One fixed finger of a desk automaton is a hollow shell of 0.8 mm card. It needs a backbone that holds it on the hand, 200 a year. It sees no working load, only handling, indoors.

Positions are (forward, up) in mm from the middle of the deck's top face.

- Outside of the shell's back: (-21.8, 0.6), (-14, 18), (38, 28.4), (48.5, 4.2) and (48.5, -24.5), joined by straight lines. The shell is open below and at the tip, and 18.9 mm wide inside.
- The deck is 3 mm thick, with two slots 10.15 × 3.15 mm, centred 11 mm ahead of and behind the middle.
- Three 3 mm cross plates shape the shell. One stands upright, centred 7.6 mm forward. The others stand square to the shell's back at (45.5, 11.2) and (48.5, -12.1). Each has a slot from below that leaves 6 mm of wood under the shell's back.

The deck's slots suit 3 mm plywood, and a bent backbone in one plane is a simple laser profile.

Its back edge follows the shell's inner face, 0.8 mm inside the given line, so it sets the finger's bends as the shell is glued on. The corners are rounded to 1.2 mm to clear the inside of the folds. Over the two front sections the plate is 12 mm wide, enough to keep 6 mm of wood behind each cross-plate slot. It stops 4 mm short of the shell's tip, so its end is less visible in the open fingertip.

Three slots, 3.15 mm wide and 6 mm deep, meet the slots in the cross plates, so each pair locks flush under the card. The plate stands on the deck over its whole depth, and two 10 mm tenons with rounded corners locate it there for gluing.

The model, in CadQuery:

```python
"""Ring support. x runs backward from the middle of the deck and y runs up, with the deck's top face at y = 178."""

import math
import cadquery as cq

PLY = 3  # sheets are picked within 0.1, and this is set to the batch: the slots follow it
CARD = 0.8
FIT = 0.15  # play of a tenon in its mortise
SLOT = PLY + FIT
LEAD_IN = 0.6
HALF_DEPTH = 21
TENON = 10
TENON_Y = 11
PALM_Z = (66, 178)
FORMER_ROUND = 1.2  # clears the inside of a fold
DIGIT_DEPTH = 18.5
DIGIT_ROOT = (HALF_DEPTH + CARD, PALM_Z[1] + 0.6)
DIGITS = {
    "Index": (-31.6, -1.5, -2.5, [(14, 193), (-41, 205.4), (-53.5, 181.4), (-53.5, 153.2)]),
    "Ring": (12.5, 0, 0, [(14, 196), (-38, 206.4), (-48.5, 182.2), (-48.5, 153.5)]),
    "Little": (33.7, 0, 0, [(14, 194), (-29, 204.3), (-43.5, 180.2), (-43.5, 157.3)]),
}
SUPPORT_W = 12
SUPPORT_SHORT = 4
HALVING = 6  # how deep a former sits in its support
FOOT_TOP = 200  # a former stands on the deck where the back of its finger is this high


def tan(angle):
    return math.tan(math.radians(angle))


def bearing(way):
    return math.degrees(math.atan2(way.y, way.x))


def inside(line, depth):
    """The line that runs `depth` to the left of a bent line, mitred at its corners."""
    line = [cq.Vector(p) for p in line]
    ways = [(b - a).normalized() for a, b in zip(line, line[1:])]
    lefts = [cq.Vector(-way.y, way.x) for way in ways]
    return [p + (a + b) * (depth / (1 + a.dot(b))) for p, a, b in zip(line, lefts[:1] + lefts, lefts + lefts[-1:])]


def digit_line(name, depth):
    """A line inside a fixed finger's back, from the deck to the tip."""
    knuckles = DIGITS[name][-1]
    below = (knuckles[0][0], 2 * DIGIT_ROOT[1] - knuckles[0][1])
    return inside([below, DIGIT_ROOT, *knuckles], depth)[1:]


def on_back(line, section, distance):
    """A place on the back of a fixed finger: x runs along it, y points out of it."""
    way = (line[section + 1] - line[section]).normalized()
    return cq.Location(line[section] + way * distance, cq.Vector(0, 0, 1), bearing(way) + 180)


def digit_formers(name):
    """Where the formers stand in the two outer sections: at the middle of each wall's free edge."""
    back, edge = digit_line(name, 0), digit_line(name, DIGIT_DEPTH)
    return [
        on_back(back, k, ((edge[k] + edge[k + 1]) * 0.5 - back[k]).dot((back[k + 1] - back[k]).normalized()))
        for k in (2, 3)
    ]


def foot_former(name):
    """Where the upright former stands: its rear face meets the inside of the back."""
    start, end = digit_line(name, CARD)[1:3]
    y = start.x + (end.x - start.x) * (FOOT_TOP - CARD - start.y) / (end.y - start.y)
    return cq.Location(cq.Vector(y - PLY / 2, FOOT_TOP, 0))


name = "Ring"

back, belly = digit_line(name, CARD), digit_line(name, CARD + SUPPORT_W)
short = cq.Vector(0, SUPPORT_SHORT)
seat = PALM_Z[1] + PLY / 2 * tan(abs(DIGITS[name][2]))

support = (
    cq.Workplane("XY")
    .polyline(
        [(back[0].x, seat), *back[:4], back[4] + short, belly[4] + short, belly[3], belly[2], (-HALF_DEPTH, seat)]
    )
    .close()
    .extrude(PLY)
    .edges("|Z")
    .filter(lambda e: any(math.hypot(e.Center().x - p.x, e.Center().y - p.y) < 1e-3 for p in back[1:4]))
    .fillet(FORMER_ROUND)
)

tenons = (
    cq.Workplane("XY")
    .pushPoints([(-TENON_Y, PALM_Z[1]), (TENON_Y, PALM_Z[1])])
    .rect(TENON, 2 * PLY)
    .extrude(PLY)
    .edges("|Z")
    .fillet(LEAD_IN)
)

halvings = (
    cq.Workplane("XY")
    .pushPoints([foot_former(name), *digit_formers(name)])
    .rect(SLOT, 2 * (CARD + HALVING))
    .extrude(PLY)
)

result = support.union(tenons).cut(halvings)
```
